This part carries a servo motor on its machine and holds the front bearing. Datum is the mounting face, rearward positive; angles are seen from the rear, from horizontal.

- Machine: 60 mm square face, 50 H7 bore for a pilot 3 high, four M5 screws on a 70 circle at 45°, heads behind.
- Bearing 35 x 11, from 1.4 to 12.4, stopped at its rear.
- Bearing retainer, 47 across, reaching back to 3.7; it mustn't touch bottom. Three M2.5 screws on a 42 circle, at 90° and every 120°, end at 7.8.
- Motor frame from 11.5: same square with its corners relieved, bore 55 JS6, 3 deep. Four M3 screws on a 60 circle, at 30° and every 90°, end at 6.9.
- Winding resin starts at 14.5. The 25.3 mm rotor goes in from the front.

The bearing puts in 327 N radially and 169 N axially; torque peaks at 3.82 N m. About 80 °C; IP55, apart from the shaft's opening, which has no seal; 60,000 a year.

The shaft must stand true to the pilot and the face, so pilot, mounting face and bearing seat are turned in one chucking. The blank is die-cast A380, which suits 60,000 a year and a body full of pockets.

The plate is 6 mm thick, and the neck behind it has relieved corners that leave room for the M5 heads. The bearing sits in a 35.01 mm bore against a shoulder 2 mm wide. The throat behind is 31 mm, so the 25.3 mm rotor passes. The retainer's recess ends at 4.0, 0.3 mm clear of its rim.

A spigot of 54.97 mm, 2.5 high, centres the frame and ends 0.5 mm short of the resin. Pockets from the rear leave ring walls of just over 3 mm round the seat and 2.5 mm under the spigot. Of the six ribs, three are 6 mm wide and take the retainer's screws. All tapped holes are blind, so none lets water through.

The model, in CadQuery:

```python
"""Front flange."""

import math
import cadquery as cq

SIZE = 60
BOLT_CIRCLE = 70
BOLT_HOLE = 5.5
PILOT_D = 49.99
PILOT_H = 3
RELIEF_R = 5.5  # room for the mounting screws
SHOULDER_R = 3
FRAME_Z = 11.5
DRAFT = 1
CORE_DRAFT = 3
LEAD_IN = 0.3
SPIGOT_H = 2.5
SPIGOT_PLAY = 0.03
TAP_DRILL = {2: 1.6, 2.5: 2.05, 3: 2.5}
PITCH = {2: 0.4, 2.5: 0.45, 3: 0.5}
DRILL_POINT = 140
LOBE_CIRCLE = 60  # through the section's eight lobes: four take the frame's screws, the other four are cored out
TIE_ANGLE = 30
COVER_SCREW_ANGLE = 60
FRONT_BEARING = (15, 35, 11, 21.4)  # 6202, fixed
FRONT_BEARING_Z = 1.4
SEAT_PLAY = 0.01  # H7 in the housings
BEARING_NIP = 0.3  # the retainer's rim stays clear of the flange by more than ring, seat and rim can stray, so it clamps the front outer ring
PLATE_T = 6
PLATE_CORNER = 5
PLATE_CHAMFER = 0.4
RECESS_D = 47.4
FLANGE_BACK = FRAME_Z + SPIGOT_H
FLANGE_THROAT = 31
FLANGE_POCKET = (20.5, 25, 6.5)  # inner and outer radius, floor
RIB_W, SCREW_RIB_W, POCKET_CORNER, FLOOR_ROUND = 2, 6, 1.5, 0.8
LOBE_CORE, LOBE_FLOOR = 4, 4  # keeps the wall even in the lobes without a screw
TIE_THREAD = 6
SKIRT_H = 2.3
RETAINER_CIRCLE = 42
RETAINER_SCREW_ANGLE = 90
RETAINER_THREAD = 5.5
RECESS_Z = FRONT_BEARING_Z + SKIRT_H + BEARING_NIP
STATOR_OD = 55


def polar(radius, angle):
    return radius * math.cos(math.radians(angle)), radius * math.sin(math.radians(angle))


def circle_of(diameter, count, start):
    return [polar(diameter / 2, start + 360 * k / count) for k in range(count)]


def slope(angle):
    return math.tan(math.radians(angle))


BOLTS = circle_of(BOLT_CIRCLE, 4, 45)
TIES = circle_of(LOBE_CIRCLE, 4, TIE_ANGLE)
COVER_SCREWS = circle_of(LOBE_CIRCLE, 4, COVER_SCREW_ANGLE)
RETAINER_SCREWS = circle_of(RETAINER_CIRCLE, 3, RETAINER_SCREW_ANGLE)
LOBE = BOLTS[0][0] - RELIEF_R  # half the width of a flat of the body
SPIGOT_D = STATOR_OD - SPIGOT_PLAY


def turned(points):
    """The solid revolved about z, from (radius, z) corners."""
    return cq.Workplane("XZ").polyline(points).close().revolve(360, (0, 0, 0), (0, 1, 0))


def drill_depth(d, thread):
    return thread + 3 * PITCH[d]


def tapped_hole(d, thread):
    """A blind hole that goes down from z = 0: the thread, the tap drill's run-out and its point."""
    r, deep = TAP_DRILL[d] / 2, drill_depth(d, thread)
    return turned([(0, 0), (d / 2, 0), (d / 2, -thread), (r, -thread), (r, -deep), (0, -deep - r / slope(DRILL_POINT / 2))])


def body_outline():
    """The square section with its corners relieved."""
    return (
        cq.Sketch()
        .rect(SIZE, 2 * LOBE)
        .rect(2 * LOBE, SIZE)
        .clean()
        .vertices("not (<X or >X or <Y or >Y)")
        .fillet(RELIEF_R)
        .reset()
        .vertices("<X or >X or <Y or >Y")
        .fillet(SHOULDER_R)
        .reset()
    )


def pockets(inner, outer, ribs, z, inset=0):
    """The outlines at z of a ring divided by evenly spaced ribs, each given as (angle, width); inset draws them in all round."""
    inner, outer = inner + inset, outer - inset

    def flank(radius, width):
        return math.degrees(math.asin((width / 2 + inset) / radius))

    outlines = []
    for (angle, width), (_, next_width) in zip(ribs, ribs[1:] + ribs[:1]):
        middle, next_angle = angle + 180 / len(ribs), angle + 360 / len(ribs)
        outline = (
            cq.Workplane("XY", origin=(0, 0, z))
            .moveTo(*polar(outer, angle + flank(outer, width)))
            .threePointArc(polar(outer, middle), polar(outer, next_angle - flank(outer, next_width)))
            .lineTo(*polar(inner, next_angle - flank(inner, next_width)))
            .threePointArc(polar(inner, middle), polar(inner, angle + flank(inner, width)))
            .close()
            .val()
        )
        outlines.append(outline.fillet2D(POCKET_CORNER - inset, outline.Vertices()))
    return outlines


def flange_pockets():
    inner, outer, floor = FLANGE_POCKET
    ribs = [(RETAINER_SCREW_ANGLE + 60 * k, RIB_W if k % 2 else SCREW_RIB_W) for k in range(6)]
    top = FLANGE_BACK + 1
    mouths = pockets(inner, outer, ribs, top)
    floors = pockets(inner, outer, ribs, floor, inset=(top - floor) * slope(CORE_DRAFT))
    cores = [cq.Solid.makeLoft([low, high], True) for low, high in zip(floors, mouths)]
    return cq.Workplane(obj=cq.Compound.makeCompound(cores)).faces("<Z").edges().fillet(FLOOR_ROUND)


def lobe_core():
    top, r = FRAME_Z + 1, LOBE_CORE / 2
    floor_r = r - (top - LOBE_FLOOR) * slope(CORE_DRAFT)
    return turned([(0, LOBE_FLOOR), (floor_r, LOBE_FLOOR), (r, top), (0, top)]).faces("<Z").edges().fillet(FLOOR_ROUND)


def flange_body():
    """Plate and neck, as the die forms them."""
    plate = cq.Sketch().rect(SIZE, SIZE).vertices().fillet(PLATE_CORNER).reset()
    neck = cq.Workplane("XY").placeSketch(body_outline()).extrude(FRAME_Z, taper=DRAFT)
    return cq.Workplane("XY").placeSketch(plate).extrude(PLATE_T, taper=DRAFT).union(neck)


seat, shoulder = (FRONT_BEARING[1] + SEAT_PLAY) / 2, FRONT_BEARING_Z + FRONT_BEARING[2]
pilot = cq.Workplane("XY").circle(PILOT_D / 2).extrude(-PILOT_H).faces("<Z").edges().chamfer(LEAD_IN)
spigot = (
    cq.Workplane("XY", origin=(0, 0, FRAME_Z))
    .circle(SPIGOT_D / 2)
    .extrude(SPIGOT_H)
    .faces(">Z")
    .edges()
    .chamfer(LEAD_IN)
)
bore = turned([(0, -PILOT_H), (RECESS_D / 2 + LEAD_IN, -PILOT_H), (RECESS_D / 2, LEAD_IN - PILOT_H), (RECESS_D / 2, RECESS_Z),
               (seat + LEAD_IN, RECESS_Z), (seat, RECESS_Z + LEAD_IN), (seat, shoulder),
               (FLANGE_THROAT / 2, shoulder), (FLANGE_THROAT / 2, FLANGE_BACK), (0, FLANGE_BACK)])

flange = (
    flange_body()
    .faces("<Z")
    .edges()
    .chamfer(PLATE_CHAMFER)
    .union(pilot)
    .union(spigot)
    .cut(flange_pockets())
    .cut(bore)
    .copyWorkplane(cq.Workplane("XY", origin=(0, 0, FLANGE_BACK)))
    .pushPoints(BOLTS)
    .hole(BOLT_HOLE)
)

core = lobe_core()
for x, y in COVER_SCREWS:
    flange = flange.cut(core.translate((x, y, 0)))

tie_hole = tapped_hole(3, TIE_THREAD)
for x, y in TIES:
    flange = flange.cut(tie_hole.translate((x, y, FRAME_Z)))

retainer_hole = tapped_hole(2.5, RETAINER_THREAD).rotate((0, 0, 0), (1, 0, 0), 180)
for x, y in RETAINER_SCREWS:
    flange = flange.cut(retainer_hole.translate((x, y, RECESS_Z)))

result = flange
```
